- Bottom of a laser scan head: closes its case, carries the scanner unit and draws off its heat.
- Datum: one corner of the case's lower face, which measures 123 x 130 mm.
- Case threads, M4: (6, 24), (6, 124), (117, 6), (117, 124).
- Scanner block threads, M4: (68, 51), (68, 89). The block's flat, L-shaped foot covers about 2,200 mm² and stands inside the case.
- Heat from the scanner's driver: about 25 W, arriving through that foot.
- The unit is fitted to this part first, then both go up into the case together.
- The block that carries the head lies against the case's side at y = 0, along all its 123 mm, and reaches 4 mm below the case's lower face.
- Metal-to-metal joint with liquid sealant; dust must stay out.
- The head hangs on a robot, so every gram counts.
- Wanted: 400 a year.

Heat and flatness decide the material. In 6061 plate 4 mm thick, the drop straight through the plate under the block is only 25 × 0.004 / (167 × 0.0022) = 0.3 K. The way sideways to the case costs more: with foot and plate taken as discs of the same areas, 26.5 and 71 mm in radius, it is 25 × ln(71 / 26.5) / (2π × 167 × 0.004) = about 6 K. That is still little, so the plate spreads the heat into the case and the air. It is tumbled and left unpainted, which keeps its own faces bare at both joints.

The shape is a plain rectangle of 123 x 129.5 mm with 2 mm corners, the same as the case but for one edge. It is laser-cut with its six holes in one go. Its edge at y = 0 stands 0.5 mm back from the block that carries the head, because a plate flush with the case can bind there if it is cut slightly large. The play round the screws can take 0.25 mm of that gap, which leaves 0.25 mm for the cut.

All holes are 4.5 mm for M4. Two screws hold the scanner block and four hold the plate to the case, all from below. The scanner can therefore be built and wired on the bench, and later comes out by four screws, once the case's lid is off and the supply cable is unplugged. The 0.25 mm of play round each screw shifts and turns the scan field, which is taken up when the field is calibrated. Calibration does not centre the beam on the mirrors, but the two joints together move them only about 0.5 mm off it, and a 7 mm beam in their 8.5 mm aperture has 0.75 mm to spare on each side.

The model, in build123d:

```python
"""Head floor. The brief's datum corner lies at (447, 35, -34) here; x runs along the 123 mm side, y along the 130 mm side, and z up into the case."""

import math
from typing import NamedTuple
from build123d import *

class Bolts(NamedTuple):
    """A set of screws. The heads point along way and bear at seat; the tapped piece begins at face."""
    m: int
    length: int
    way: str
    seat: float
    face: float
    points: tuple
    standard: str = "ISO4762"


def rectangle(u0, u1, v0, v1, radius=0):
    return (u0, v0, radius), (u1, v0, radius), (u1, v1, radius), (u0, v1, radius)


GASKET_GAP = 0.8
CLEARANCE = {3: 3.4, 4: 4.5, 5: 5.5, 6: 6.6, 8: 9, 10: 11, 12: 13.5, 16: 18}
COUNTERBORE = {3: 6.5, 4: 7.5, 5: 9.5, 6: 11, 8: 15, 10: 18, 12: 21}
HEAD_X = (447, 570)
HEAD_Y = (35, 165)
HEAD_Z = (-34, 74)
EDGE_GAP = 0.5  # between the plate and the block that carries the head
HEAD_CORNERS = ((HEAD_X[0] + 6, HEAD_Y[0] + 24), (HEAD_X[0] + 6, HEAD_Y[1] - 6), (HEAD_X[1] - 6, HEAD_Y[0] + 6), (HEAD_X[1] - 6, HEAD_Y[1] - 6))
HEAD_BOLTS = (Bolts(4, 12, "-Z", HEAD_Z[0] - 4, HEAD_Z[0], HEAD_CORNERS, "ISO7380"), Bolts(4, 12, "+Z", HEAD_Z[1] + GASKET_GAP + 3, HEAD_Z[1], HEAD_CORNERS, "ISO7380"))
GALVO_BLOCK_BOLTS = Bolts(4, 12, "-Z", HEAD_Z[0] - 4, HEAD_Z[0], ((515, 86), (515, 124)), "ISO7380")
WAYS = {"+X": (1, 0, 0), "-X": (-1, 0, 0), "+Y": (0, 1, 0), "-Y": (0, -1, 0), "+Z": (0, 0, 1), "-Z": (0, 0, -1)}
CUT = Mode.SUBTRACT


def point(axis, along, at=(0, 0)):
    return Vector({"X": (along, at[0], at[1]), "Y": (at[0], along, at[1]), "Z": (at[0], at[1], along)}[axis[-1]])


def spot(way, along=0, at=(0, 0)):
    """The place whose z points along way."""
    return Plane(point(way, along, at), x_dir=(0, 1, 0) if way[-1] == "X" else (1, 0, 0), z_dir=WAYS[way]).location


def outline(corners, axis="Z", along=0):
    """A face across the axis, with its corners rounded."""
    tips, ends = [point(axis, along, c) for c in corners], []
    for k, (tip, corner) in enumerate(zip(tips, corners)):
        if len(corner) < 3 or not corner[2]:
            ends.append((tip,))
            continue
        back, on = (tips[k - 1] - tip).normalized(), (tips[(k + 1) % len(tips)] - tip).normalized()
        half = math.radians(back.get_angle(on)) / 2
        leg = corner[2] / math.tan(half)
        ends.append((tip + back * leg, tip + (back + on).normalized() * corner[2] * (1 / math.sin(half) - 1), tip + on * leg))
    edges = []
    for this, following in zip(ends, ends[1:] + ends[:1]):
        if len(this) == 3:
            edges.append(Edge.make_three_point_arc(*this))
        edges.append(Edge.make_line(this[-1], following[0]))
    return Face(Wire(edges))


def prism(corners, axis, start, end, mode=Mode.ADD, place=Location()):
    way = (place * Pos(point(axis, 1))).position - place.position
    return extrude(place * outline(corners, axis, start), end - start, dir=way, mode=mode)


def turned_at(profile, places, mode=Mode.ADD):
    """A profile of (radius, z), revolved about the z of each place."""
    solid = Solid.revolve(outline(profile, "Y"), 360, Axis.Z)
    return add([place * solid for place in places], mode=mode)


def clearance_holes(bolts, sink=0, place=Location(), wide=0):
    """Through holes for the screws, counterbored for sink above their seats."""
    r, head, grip = CLEARANCE[bolts.m] / 2, (wide or COUNTERBORE[bolts.m]) / 2, abs(bolts.seat - bolts.face)
    top = ((0, sink), (head, sink), (head, 0)) if sink else ((0, 0),)
    turned_at((*top, (r, 0), (r, -grip), (0, -grip)), [place * spot(bolts.way, bolts.seat, at) for at in bolts.points], CUT)


def head_plate(gap, *bolt_sets):
    with BuildPart() as part:
        prism(rectangle(*HEAD_X, HEAD_Y[0] + EDGE_GAP, HEAD_Y[1], 2), "Z", bolt_sets[0].face + gap, bolt_sets[0].seat)
        for bolts in bolt_sets:
            clearance_holes(bolts)
    return part.part


result = head_plate(0, HEAD_BOLTS[0], GALVO_BLOCK_BOLTS)
```
